We need the base of a small air-driven classroom car, 50,000 a year. Datum: the top of the deck, midway between the axles, x rearward.

- Two 2 mm steel axles turn in it at x = ±40, 8 mm below the deck. The wheel hubs end 16.8 mm from the centreline and should have about 1 mm of float on each side.
- A post stands at x = 31 on an 18 mm foot. Two 2.6 x 12 tapping screws at y = ±5.6 reach 7 mm below the deck. Two pegs, 2.3 mm across and 1.2 long, sit 5.5 mm ahead of and behind the post's centre.
- A cell holder is taped down at x = -14.5 on a 44 x 20 pad.
- Two eye stalks are taped at x = -48, y = ±10.3, on pads 9 long and 11 wide.

The car weighs 110 g. The post carries a pod, and a pupil may push the pod's top with 5 N, 118 mm above the deck. Use is dry and indoors.

The push gives 5 × 118 = 590 N·mm at the foot. Sideways, with the foot prying on its edge, the farther screw sees about 38 N. I injection-mould the chassis in ABS, which takes tapping screws and holds adhesive tape; tape bonds poorly to PP.

It is a shallow tray of 108 x 32 x 4 mm with a flat 2.4 mm deck for the tapes. Ribs of 1.4 mm run below, four across and five along. Solid plastic 4 mm thick would sink and cool slowly. The screws get bosses 8 mm deep with 2.1 mm pilot holes, and the pegs get 2.5 mm sockets.

Four bearers 3 mm thick hang from the side walls. Their 2.25 mm holes let the axles run freely, and side pins in the mould form them. The bearers' outer faces lie about 15.8 mm from the centreline, which leaves the hubs their 1 mm. Ten spare 2.5 mm holes go through the ends of the deck.

The model, in FreeCAD:

```python
"""Chassis. A shallow tray, open below, with four axle bearers. Origin: the deck, midway between the axles."""

import math

import FreeCAD as App
import Part
from FreeCAD import Vector

DRAFT, FINE_DRAFT = 1, 0.6
WHEELBASE = 80
WHEEL_D = 37
AXLE_Z = WHEEL_D / 2
CHASSIS_L, CHASSIS_W, CHASSIS_H, CHASSIS_R = 108, 32, 4, 1.5
CHASSIS_X, DECK_Z = 1.5, 26.5
CHASSIS_WALL, CHASSIS_RIB, LONG_RIBS = 2.4, 1.4, 5  # hollow and ribbed underneath
CHASSIS_RIBS_X = (-43, -18, 7, 44)
BEARER_L, BEARER_T, BEARER_R = 11.5, 3, 3
AXLE_HOLE = 2.25  # running fit
SPARE_D, SPARE_PITCH, SPARE_COUNT, SPARE_EDGE = 2.5, 5, 5, 6
PILOT_D, BOSS_D, BOSS_H = 2.1, 5.6, 8  # for the tapping screws
POST_X = 31
DOWEL_D, DOWEL_L, DOWEL_X, DOWEL_PLAY = 2.3, 1.2, 5.5, 0.2  # two pegs place the foot on the deck
SCREW_Y = 5.6
SCREW_HOLE = 2.9

X_AXIS, Z_AXIS = Vector(1, 0, 0), Vector(0, 0, 1)


def drafted_slab(length, width, radius, height):
    """A slab with rounded corners, standing on the origin and narrowing upwards."""
    d = height * math.tan(math.radians(DRAFT))
    x, y = length / 2 - radius, width / 2 - radius
    along = Part.makeWedge(-x, 0, -width / 2, -width / 2 + d, -x,
                           x, height, width / 2, width / 2 - d, x)
    across = Part.makeWedge(-length / 2, 0, -y, -y, -length / 2 + d,
                            length / 2, height, y, y, length / 2 - d)
    parts = [across.rotated(Vector(), X_AXIS, 90)]
    for px, py, turn in ((x, y, 0), (-x, y, 90), (-x, -y, 180), (x, -y, 270)):
        corner = Part.makeCone(radius, radius - d, height, Vector(px, py, 0), Z_AXIS, 90)
        parts.append(corner.rotated(Vector(px, py, 0), Z_AXIS, turn))
    return along.rotated(Vector(), X_AXIS, 90).multiFuse(parts).removeSplitter()


def drafted_block(length, width, height, draft):
    """A block hanging from the origin and narrowing downwards."""
    d = height * math.tan(math.radians(draft))
    block = Part.makeWedge(-length / 2, 0, -width / 2, -width / 2 + d, -length / 2 + d,
                           length / 2, height, width / 2, width / 2 - d, length / 2 - d)
    return block.rotated(Vector(), X_AXIS, -90)


drop = DECK_Z - AXLE_Z
screws = [(POST_X, -SCREW_Y), (POST_X, SCREW_Y)]

chassis = drafted_slab(CHASSIS_L, CHASSIS_W, CHASSIS_R, CHASSIS_H)
chassis = chassis.translated(Vector(CHASSIS_X, 0, -CHASSIS_H))
chassis = chassis.makeFillet(0.4, [e for e in chassis.Edges if e.CenterOfMass.z > -0.01])
pocket = drafted_slab(CHASSIS_L - 2 * CHASSIS_WALL, CHASSIS_W - 2 * CHASSIS_WALL, 0.6, CHASSIS_H - CHASSIS_WALL)
chassis = chassis.cut(pocket.translated(Vector(CHASSIS_X, 0, -CHASSIS_H)))
chassis = chassis.makeFillet(0.5, [e for e in chassis.Edges if abs(e.CenterOfMass.z + CHASSIS_WALL) < 0.01])

# Ribs, and bosses for the post's screws
added = []
rib_h = CHASSIS_H - CHASSIS_WALL
cross_rib = drafted_block(CHASSIS_RIB, CHASSIS_W - CHASSIS_WALL, rib_h, DRAFT)
for x in CHASSIS_RIBS_X:
    added.append(cross_rib.translated(Vector(x, 0, -CHASSIS_WALL)))
long_rib = drafted_block(CHASSIS_RIBS_X[-1] - CHASSIS_RIBS_X[0], CHASSIS_RIB, rib_h, DRAFT)
for i in range(LONG_RIBS):
    y = (i - (LONG_RIBS - 1) / 2) * SCREW_Y
    added.append(long_rib.translated(Vector((CHASSIS_RIBS_X[0] + CHASSIS_RIBS_X[-1]) / 2, y, -CHASSIS_WALL)))
boss_h = BOSS_H - CHASSIS_WALL
boss_end = BOSS_D / 2 - boss_h * math.tan(math.radians(DRAFT))
for x, y in screws:
    added.append(Part.makeCone(boss_end, BOSS_D / 2, boss_h, Vector(x, y, -BOSS_H)))

# Axle bearers, hanging from the side walls
x = BEARER_L / 2
flanks = [
    Vector(px, -BEARER_T, pz)
    for px, pz in ((1 - x, -drop), (-x, -CHASSIS_H), (-x - 0.1, -1), (x + 0.1, -1), (x, -CHASSIS_H), (x - 1, -drop))
]
arc = Part.Arc(flanks[-1], Vector(0, -BEARER_T, -drop - BEARER_R), flanks[0]).toShape()
profile = Part.Face(Part.Wire(Part.makePolygon(flanks).Edges + [arc]))
bearer = profile.extrude(Vector(0, 2 * BEARER_T, 0))
block = drafted_block(2 * BEARER_L, BEARER_T, drop + BEARER_R, FINE_DRAFT)
bearer = bearer.common(block.translated(Vector(0, 0, -1)))
bearer_y = (CHASSIS_W - BEARER_T - 0.3) / 2
for x in (-WHEELBASE / 2, WHEELBASE / 2):
    for y in (-bearer_y, bearer_y):
        added.append(bearer.translated(Vector(x, y, 0)))
chassis = chassis.multiFuse(added).removeSplitter()

holes = []
for x in (-WHEELBASE / 2, WHEELBASE / 2):
    holes.append(Part.makeCylinder(AXLE_HOLE / 2, 2 * CHASSIS_W, Vector(x, -CHASSIS_W, -drop), Vector(0, 1, 0)))
spare_x = CHASSIS_L / 2 - SPARE_EDGE
for x in (CHASSIS_X - spare_x, CHASSIS_X + spare_x):
    for i in range(SPARE_COUNT):
        y = (i - (SPARE_COUNT - 1) / 2) * SPARE_PITCH
        holes.append(Part.makeCylinder(SPARE_D / 2, BOSS_H, Vector(x, y, -BOSS_H)))
for x, y in screws:
    holes.append(Part.makeCylinder(PILOT_D / 2, BOSS_H, Vector(x, y, -BOSS_H)))
chassis = chassis.cut(holes)

recesses = []
for x, y in screws:
    recesses.append(Part.makeCone(PILOT_D / 2, SCREW_HOLE / 2, 0.4, Vector(x, y, -0.4)))
dowel_h = DOWEL_L + DOWEL_PLAY
for x in (POST_X - DOWEL_X, POST_X + DOWEL_X):
    recesses.append(Part.makeCylinder((DOWEL_D + DOWEL_PLAY) / 2, dowel_h, Vector(x, 0, -dowel_h)))
chassis = chassis.cut(recesses).removeSplitter()

result = chassis
Part.show(result)
```
